This floor carries the machinery of a 5 t subsea vehicle, of which the 700 kg power pack pulls with 22 kN in a snatch lift; girders and arches are welded under it, and we need four a year. In mm from its centre, x aft and y to starboard, it takes M16 screws for eight post feet (156 square, at ±360, ±503 and, turned 45°, at ±1090, ±470), power pack (±225, ±280), ballast (1295; ±405, ±605) and an eye bolt (−1430, 275); M12 for pump (280×180 at −720, −170), transformer (100×280 at −1050, 0), saddles (±1300±60, ±230), compensators (±370; 0, ±230) and filters (1090, ±110); M10 for boxes (260×160 at 750, 0; 750, ±385; −720, 235; −720, 615); a drilling list covers small fittings. Thrusters blow 300 mm columns of water down at 885, ±790, and an 89 mm pipe rises at −550, −736. The water pump's 20 mm oil hose goes down through the floor at 520, 120 and up again at −490, 120.

Everything stands on one level and welds to girders below, so this is a single laser-cut plate of 5052 aluminium, which resists sea water and welds well. At 20 mm it gives the power pack's M16 screws 1.25 diameters of thread, so no nuts are needed there; the post feet get clearance holes, with their screws put in from below.

The outline is 2,940 × 1,480 mm. That leaves 40 mm beyond the eye bolt at the bow and 45 mm beyond the outermost box screws. The corners are cut off by 200 mm, as nothing stands there.

Each side is notched in to y = 620 between x = 705 and 1,025, which clears the thrusters' wash but for 1 mm at the deck's edge, and a 140 mm wide notch lets the pipe past. Windows with 40 mm corner radii take out weight where no unit is screwed down. Of three 90 mm holes, two pass the pump's hose, and the third, at 510, −110, is spare. Holes are drilled and tapped after welding, so that weld shrinkage doesn't move them.

The model, in CadQuery:

```python
"""Lower deck."""

from math import sqrt
import cadquery as cq

SIDES = (-1, 1)
OPENING_X = 885
GIRDER_T = 12
BEAM_T = 20
GIRDER_Y, BEAM_X = 565, 300  # in the frame on top of the posts: outer face of its long girders, middle of its lift beams
WINDOW_R = 40
EDGE_BREAK = 0.25  # brushed onto the cut edges that hands and hoses meet
POST = 100
FOOT_BOLT = 78
MID_POST = (BEAM_X + (BEAM_T + POST) / 2, GIRDER_Y - GIRDER_T - POST / 2)
CORNER_POST = (1090, 470)
LOWER_T, LOWER_X, LOWER_Y, LOWER_CUT = 20, 1470, 740, 200
TRIM_BOLT = 100
STERN_TRIM_X = 1295
STERN_TRIM_Y = 505
CABLE_WAYS = [(-500, 110), (510, 110), (510, -110)]
CABLE_WAY_D = 90
JET_X = -550
EYE_BOLT_AT = (-1430, 275)
PUMP_X = JET_X - 170
PUMP_Y = -170
PUMP_FEET = [(x, y) for x in (-140, 140) for y in (-90, 90)]
CHANNEL_X = 225
MOTOR_FOOT_Y = 280
BOX_FEET = [(x, y) for x in (-130, 130) for y in (-80, 80)]
PACK_X, PACK_YS = 750, (-385, 385, 0)  # port thrusters, starboard thrusters, tools
TERMINATION_AT = (-720, 235)
JUNCTION_AT = (-720, 615)
COMPENSATORS = [(x, y) for x in (-370, 370) for y in (-230, 0, 230)]
FILTER_X = 1090
FILTER_Y = 110
DRAIN_AT = (470, 690)
DRAIN_SCREW = 140
PANEL_AT = (560, -730)
POD_X = 1300
SADDLE_Y = 230
SADDLE_SCREW = 60
CAP_EARTH_AT = (-80, -30)
BOX_EARTH_Y = 20
DECK_EARTHS = [(-480, TERMINATION_AT[1] + BOX_EARTH_Y), (CAP_EARTH_AT[0] - POD_X, -420)]
TRANSFORMER_X = -1050
TRANSFORMER_FEET = [(x, y) for x in (-50, 50) for y in (-140, 140)]
CAMERA_SCREW = 55
JET_CAMERA_AT = (850, -180)
STERN_CAMERA_AT = (1350, 0)
DOPPLER_AT, ALTIMETER_AT = (-1320, 0), (-1320, -340)
CLEAR = {3: 3.4, 4: 4.5, 5: 5.5, 6: 6.6, 8: 9, 10: 11, 12: 13.5, 16: 17.5, 20: 22}


def mirrored(x, y):
    return [(sx * x, sy * y) for sx in SIDES for sy in SIDES]


def around(centre, points):
    return [(centre[0] + x, centre[1] + y) for x, y in points]


def windows(points, length, width):
    """Cutters for lightening windows of one size."""
    return cq.Workplane("XY").pushPoints(points).rect(length, width).extrude(LOWER_T).edges("|Z").fillet(WINDOW_R)


def both_sides(half):
    """An outline from its starboard half."""
    return [*[(x, -y) for x, y in half], *reversed(half)]


# a corner post stands diagonally, so its screws lie along x and y
CORNER_FEET = [p for s in SIDES for p in ((s * FOOT_BOLT * sqrt(2), 0), (0, s * FOOT_BOLT * sqrt(2)))]
FOOT_SCREWS = [p for post in mirrored(*MID_POST) for p in around(post, mirrored(FOOT_BOLT, FOOT_BOLT))]
FOOT_SCREWS += [p for post in mirrored(*CORNER_POST) for p in around(post, CORNER_FEET)]
POWER_SCREWS = mirrored(CHANNEL_X, MOTOR_FOOT_Y)
STERN_TRIM_BOLTS = [(STERN_TRIM_X, s * STERN_TRIM_Y + t * TRIM_BOLT) for s in SIDES for t in SIDES]
SADDLES = mirrored(POD_X, SADDLE_Y)
SADDLE_SCREWS = [(x + s * SADDLE_SCREW, y) for x, y in SADDLES for s in SIDES]
PANEL_FOOT_SCREWS = [(68, s * 22) for s in SIDES]
PANEL_SCREWS = [(PANEL_AT[0] + y, PANEL_AT[1] + x) for x, y in PANEL_FOOT_SCREWS]
BOXES = [(PACK_X, y) for y in PACK_YS] + [TERMINATION_AT, JUNCTION_AT]
BOX_SCREWS = [p for box in BOXES for p in around(box, BOX_FEET)] + around(DRAIN_AT, [(s * DRAIN_SCREW, 0) for s in SIDES])
FILTERS = [(FILTER_X, s * FILTER_Y) for s in SIDES]
UNIT_SCREWS = around((PUMP_X, PUMP_Y), PUMP_FEET) + around((TRANSFORMER_X, 0), TRANSFORMER_FEET) + FILTERS + COMPENSATORS
SENSOR_SCREWS = [(x + s * CAMERA_SCREW, y) for x, y in (JET_CAMERA_AT, STERN_CAMERA_AT) for s in SIDES] + around(DOPPLER_AT, [(0, s * 40) for s in SIDES]) + [ALTIMETER_AT]

deck = (
    cq.Workplane("XY")
    .polyline(both_sides([(-LOWER_X, LOWER_Y - LOWER_CUT), (LOWER_CUT - LOWER_X, LOWER_Y), (LOWER_X - LOWER_CUT, LOWER_Y), (LOWER_X, LOWER_Y - LOWER_CUT)]))
    .close()
    .extrude(LOWER_T)
    .cut(windows([(OPENING_X - 20, s * LOWER_Y) for s in SIDES], 320, 240))  # thruster wash
    .cut(windows([(JET_X, -LOWER_Y)], 140, 240))  # feed pipe
    .cut(windows([(-30, s * 230) for s in SIDES], 220, 380))
    .cut(windows([(0, s * 630) for s in SIDES], 400, 130))
    .cut(windows(mirrored(POD_X + 40, 125), 120, 110))
    .cut(cq.Workplane("XY").pushPoints(CABLE_WAYS).circle(CABLE_WAY_D / 2).extrude(LOWER_T))
)
deck = deck.faces("|Z").edges().chamfer(EDGE_BREAK)

# threads at their nominal diameter, then clearance holes
for points, d in (
    ([*POWER_SCREWS, *STERN_TRIM_BOLTS, EYE_BOLT_AT], 16),
    (PANEL_SCREWS, 10),
    (DECK_EARTHS, 6),
    (FOOT_SCREWS, CLEAR[16]),
    (UNIT_SCREWS + SADDLE_SCREWS, CLEAR[12]),
    (BOX_SCREWS, CLEAR[10]),
    (SENSOR_SCREWS, CLEAR[8]),
):
    deck = deck.faces(">Z").workplane(origin=(0, 0, LOWER_T)).pushPoints(points).hole(d)

result = deck
```
